- A pair of these joins a prosthetic thumb's front block to its base hinge, one on each side, past a motor.
- Datum: the thumb tip's pivot; x toward the tip, z out of the back; mm.
- Block: 6.2 wide between the pair. Ø2.5 dowels at x−32 and x−45, z0.6, are pressed through both pieces and the block. The block's wider head ends at x−28.8.
- Hinge: a Ø3 pin at x−87, z−10, pressed into both pieces. A 6 wide tongue turns between them.
- Motor drive: axis at z−10 on the centre plane; Ø14.6 back to x−33, then Ø13 back to x−73 and Ø11 back to x−74.8.
- Links move outside the pair, from 7.5 off the centre plane. Their Ø3 rear pin crosses the planes of both pieces, 9 from the hinge pin. It swings from x−90.1, z−1.5 with the thumb shut to x−82.1, z−2.5 with it open.
- Together the two carry up to 500 N along the thumb and 5.7 N m at the dowels, in every hard grip.
- Enclosed, but sweat can get in.
- 2,000 a year.

The load runs from two dowels above the motor to a hinge pin behind it and 10.6 mm lower. A flat, bent-down outline does that without any forming, so the cheek is milled from 3 mm 7075-T6 sheet. Laser cutting would leave fine cracks in this alloy's edges, just where each grip bends the arm most. There is 4.4 mm between the block's side and the moving links, which leaves 1.4 mm free.

The long arm is 6.5 mm high. Its lower edge, at z−3.2, passes the drive's barrel by about 0.2 mm. A dowel hole lies above the arm's middle, and leaves the pair 24 mm² and a section modulus of about 34 mm³ at the top edge and 42 mm³ at the lower. A grip pulls at the hinge pin, so the lower edge is stretched: 136 MPa from 5.7 N m and 21 MPa from 500 N make 157 MPa. The alloy yields at about 500 MPa. Its fatigue strength is about 160 MPa either way when bare. A thin anodic film can take a third of that, and the mean stress of 79 MPa a seventh of the rest, which leaves about 92 MPa. A grip that comes and goes swings the stress by 79 MPa either way, so the margin is small. Behind the motor the arm turns down, 0.6 mm clear of it, with a 4 mm radius in the inner corner, which passes the motor's end by 0.4 mm. With the thumb open, the links' rear pin comes within 0.13 mm of the arm's rear edge, so that edge is held within 0.05 mm of its place from the hinge hole. A round ear of 4.2 mm radius surrounds the hinge pin.

The cheek is anodised against sweat before its holes are reamed, so that the film doesn't tighten them. The film is only about 0.01 mm thick: a thick, hard one could halve the fatigue strength, and the arm would then crack in time. All holes are 0.02 mm under their pins. The hinge hole is reamed first. The dowel holes are reamed through both cheeks and the block as a set, so their pitch agrees and the hinge holes stay in line.

The part in OpenSCAD (millimetres):

```openscad
// Thumb cheek, drawn flat: x is the datum's x, y is the datum's z, and the thickness runs from 0 along z.

$fn = 96;
eps = 0.01;

JOINT_PIN = 3;
PRESS = 0.02;
HOUSING_SHOULDER = -22.5;
THRUST_W = 4.5;
THRUST_FRONT = -24.6;
COLLAR_W = 1.4;
END_PLAY = 0.1;
COLLAR_FRONT = THRUST_FRONT - THRUST_W;
COLLAR_BACK = COLLAR_FRONT - COLLAR_W;
WASHER_T = 1.2;
WASHER_FRONT = COLLAR_BACK - END_PLAY;
MOTOR_FACE = WASHER_FRONT - WASHER_T;
GEARHEAD_L = 12.4;
CAN_L = 31;
ENCODER_L = 1.8;
MOTOR_END = MOTOR_FACE - GEARHEAD_L - CAN_L - ENCODER_L;
THUMB_L = 87;           // hinge pin to tip pivot
THUMB_DRIVE_Z = -10;    // height of the drive's axis
THUMB_DRIVE_X = 2.2;    // where the drive's own x starts
BLOCK_SADDLE = 3.5;
BLOCK_BLEND = 5;
CHEEK_PIN = 2.5;
CHEEK_PINS = [-32, -45];
CHEEK_PIN_Z = 0.6;
CHEEK_T = 3;            // thickness
CHEEK_TOP = 3.3;        // the arm's top edge
CHEEK_BOTTOM = -3.2;    // the arm's lower edge
CHEEK_EAR_R = 4.2;      // radius of the ear
CHEEK_BLEND = 4;        // radius of the inner corner
CORNER_R = 1.2;

BLOCK_SHOULDER = THUMB_DRIVE_X + HOUSING_SHOULDER;
BLOCK_BACK = BLOCK_SHOULDER - BLOCK_SADDLE;
BLOCK_BLEND_END = BLOCK_BACK - BLOCK_BLEND;

nose = BLOCK_BLEND_END - 0.2;
tail = THUMB_DRIVE_X + MOTOR_END - 0.6;
pivot = [-THUMB_L, THUMB_DRIVE_Z];

function unit(v) = v / norm(v);

// points of the arc of radius r that rounds corner p between its neighbours a and b
function fillet(a, p, b, r) =
    r == 0 ? [p] :
    let (
        u = unit(a - p),
        v = unit(b - p),
        half = acos(u * v) / 2,
        centre = p + unit(u + v) * r / sin(half),
        from = p + u * r / tan(half) - centre,
        start = atan2(from[1], from[0]),
        sweep = (cross(u, v) < 0 ? 1 : -1) * (180 - 2 * half),
        steps = ceil($fn * abs(sweep) / 360)
    )
    [for (i = [0 : steps]) centre + r * [cos(start + sweep * i / steps), sin(start + sweep * i / steps)]];

// polygon from corners given as [x, y, radius]
module rounded_polygon(corners) {
    n = len(corners);
    pts = [for (c = corners) [c[0], c[1]]];
    polygon([
        for (i = [0 : n - 1])
            each fillet(pts[(i + n - 1) % n], pts[i], pts[(i + 1) % n], corners[i][2])
    ]);
}

// through hole with a 45 degree lead-in at the top face
module reamed(at, d, lead_in) {
    sink = round((d + 2 * lead_in) * 10) / 10;
    translate([at[0], at[1], -1])
        cylinder(d = d, h = CHEEK_T + 1 + eps);
    translate([at[0], at[1], CHEEK_T - sink / 2])
        cylinder(r1 = 0, r2 = sink / 2 + eps, h = sink / 2 + eps);
}

module cheek_plan() {
    rounded_polygon([
        [nose, CHEEK_BOTTOM, CORNER_R],
        [nose, CHEEK_TOP, CORNER_R],
        [tail - 4.4, CHEEK_TOP, CORNER_R],
        [tail - 5.4, -5.4, CORNER_R],
        [pivot[0], pivot[1] + CHEEK_EAR_R, 0],
        [pivot[0], pivot[1] - CHEEK_EAR_R, 0],
        [tail - 5, -12.5, CORNER_R],
        [tail, -8, CORNER_R],
        [tail, CHEEK_BOTTOM, CHEEK_BLEND]
    ]);
    translate(pivot)
        circle(CHEEK_EAR_R);
}

difference() {
    linear_extrude(CHEEK_T)
        cheek_plan();
    reamed(pivot, JOINT_PIN - PRESS, 0.15);
    for (x = CHEEK_PINS)
        reamed([x, CHEEK_PIN_Z], CHEEK_PIN - PRESS, 0.15);
}
```
